New laboratory bottles leave the factory with a maker's seal on the body. The customer peels it off before the first sterilising.

- Surface: smooth glass cylinder, 56 mm in diameter, plain from 18 to 50 mm above the bench. The seal is centred 38 mm up.
- The volume scale starts about 69° round the body from the seal's edge; keep off it.
- Round, and visible at arm's length.
- Lie flat on the curve without lifting at its edges.
- Come off in one piece by fingernail.
- Dry storage and transport only; no steam, no washing.
- Applied by hand, 50,000 a year.

The seal has to follow a 28 mm radius and still peel off whole. Paper would follow the curve but can tear, so I use polyester film with a peelable adhesive, cut on a steel-rule die and rolled onto the glass.

At 0.1 mm thick, the film's bending strain is 0.1/(2 × 28), or about 0.2%. It has little spring to lift its edges. A thicker film would push harder against the adhesive.

The disc is 12.5 mm across, big enough to see and to grip. Centred at 38 mm it covers 31.75 to 44.25 mm, well inside the plain cylinder, so it never has to bend two ways at once. A round outline has no corners to catch in packing. Clean peeling after storage is still to be tested.

CAD program (CadQuery, mm):

```python
"""Sticker. A disc of film, curved to the body, on the +x side of the bottle's axis.

z = 0 is the disc's centre, 38 mm above the bench.
"""

import cadquery as cq

BODY_R = 28
STICKER_D = 12.5
STICKER_T = 0.1

disc = cq.Workplane("YZ").circle(STICKER_D / 2).extrude(2 * BODY_R)

result = (
    cq.Workplane("XY")
    .circle(BODY_R + STICKER_T)
    .circle(BODY_R)
    .extrude(STICKER_D, both=True)
    .intersect(disc)
)
```
